- Job: floor of a counter toaster's case. It carries everything inside and stands on four feet.
- Datum: x from the centreline, y from the front edge of the case. Its underside is 22 mm above the counter.
- Side panels: their rims rest on its top face, 169 mm apart inside, with M4 threads at x ±88.5, y 75 and 215.
- Front and rear panels: 45° lower bevels that meet the underside plane at y 26 and 264.
- Crumb chute above: mouth 112 wide × 144 long, centred at y 186. A tray slides below.
- Chamber and tray guide: shared M4 screws at x ±74.5, y 90, 146 and 226.
- Partition between timers and chamber: its foot lies on the top face from y 84.8 to 97.8, 163 mm wide.
- Feet: M4 at x ±80, y 42 and 248, screwed from below into square nuts welded on the base's top face.
- Load: 5.24 kg, about 13 N a foot.
- Timers ahead of the chute, and channels beside it, need room air from below.
- Dry crumbs, warm air. 3,000 a year.

The base is full of holes: a crumb window, fourteen screw holes and many vents. It is therefore punched on a turret from 0.8 mm stainless 430, with no die of its own, and then folded twice. It is out of sight, so the cheaper grade will do.

The window is the full 112 × 144 mm of the chute, so there is no ledge for crumbs. That leaves a strip only about 5 mm wide behind it. The 10 mm lips at front and rear stiffen the sheet there. They turn up at 45° to lie behind the panels' bevels, and are 168 mm wide to pass between the side rims. The flat part is 187 mm wide and reaches under the rims to their screws.

Fifteen slots of 36 × 4 mm feed air to the timers. Eight more of 22 × 4 mm, beside the tray's path, feed the timers' space and the side channels. The fifteen centre on y 62, so that the rear three end at y 84, 0.8 mm ahead of the partition's foot. Only 3 mm further back, the foot would cover 2.2 mm of their 4 mm width. All screw holes are 4.5 mm, which leaves M4 screws some play to find their nuts.

The model, in CadQuery:

```python
"""Base."""

import math

import cadquery as cq

T = 0.8
BEND_R = 1
RELIEF = 1.5
M4_CLEAR = 4.5
PANEL_W = 187
FOOT_H = 22
CHIN = 26
DEPTH = 282
REAR_BEVEL = 18
SCREW_X = 88.5
RIM_X = 84.5  # the side panels' drawn rims can't step inward, so they lie on top of the base and not flush with it
INNER_W = 2 * RIM_X - 1
SLOT_Y = 186
FOOT_X = 80
FOOT_YS = (42, 248)
WING_X = 74.5
WING_SCREW_Y = 90
BASE_LIP, BASE_SCREW_YS = 10, (75, 215)
VENT = (36, 4)
BASE_VENTS = (42, 10, 3, 5)
BASE_VENT_Y = 62  # the rear row ends just ahead of the partition's foot
INLET, INLETS, INLET_Y = (22, 4), (7, 44, 2, 2), 92  # room air for the bay and the side channels, beside the tray
CHAMBER_L = 144
WINDOW_W = 112
LEG_SCREW_Y = 40
CASE_SCREWS = [(side * SCREW_X, y) for y in BASE_SCREW_YS for side in (-1, 1)]
FEET = [(side * FOOT_X, y) for side in (-1, 1) for y in FOOT_YS]
WING_SCREWS = [(side * WING_X, y) for y in (WING_SCREW_Y, SLOT_Y - LEG_SCREW_Y, SLOT_Y + LEG_SCREW_Y) for side in (-1, 1)]

toe, heel = CHIN + T * 2**0.5, DEPTH - REAR_BEVEL - T * 2**0.5
lip = BASE_LIP / 2**0.5
edge = T / 2**0.5
miter = T * math.tan(math.radians(22.5))

# lips behind the lower bevels
base = (
    cq.Workplane("YZ", origin=(-INNER_W / 2, 0, 0))
    .polyline([
        (heel + lip, FOOT_H + lip),
        (heel, FOOT_H),
        (toe, FOOT_H),
        (toe - lip, FOOT_H + lip),
        (toe - lip + edge, FOOT_H + lip + edge),
        (toe + miter, FOOT_H + T),
        (heel - miter, FOOT_H + T),
        (heel + lip - edge, FOOT_H + lip + edge),
    ])
    .close()
    .extrude(INNER_W)
)
base = base.edges("|X").filter(lambda e: abs(e.Center().z - FOOT_H - T) < 0.01).fillet(BEND_R)
base = base.edges("|X").filter(lambda e: abs(e.Center().z - FOOT_H) < 0.01).fillet(BEND_R + T)

base = base.union(
    cq.Workplane("XY", origin=(0, (toe + heel) / 2, FOOT_H))
    .box(PANEL_W, heel - toe - 2 * RELIEF, T, centered=(True, True, False))
)

# crumb window, the whole mouth of the chute
base = base.cut(cq.Workplane("XY", origin=(0, SLOT_Y, FOOT_H)).rect(WINDOW_W, CHAMBER_L).extrude(T))
base = base.cut(
    cq.Workplane("XY", origin=(0, BASE_VENT_Y, FOOT_H)).rarray(*BASE_VENTS).slot2D(*VENT).extrude(T)
)
for side in (-1, 1):
    base = base.cut(
        cq.Workplane("XY", origin=(side * WING_X, INLET_Y, FOOT_H)).rarray(*INLETS).slot2D(*INLET, 90).extrude(T)
    )

base = base.cut(
    cq.Workplane("XY", origin=(0, 0, FOOT_H))
    .pushPoints(CASE_SCREWS + WING_SCREWS + FEET)
    .circle(M4_CLEAR / 2)
    .extrude(T)
)

result = base
```
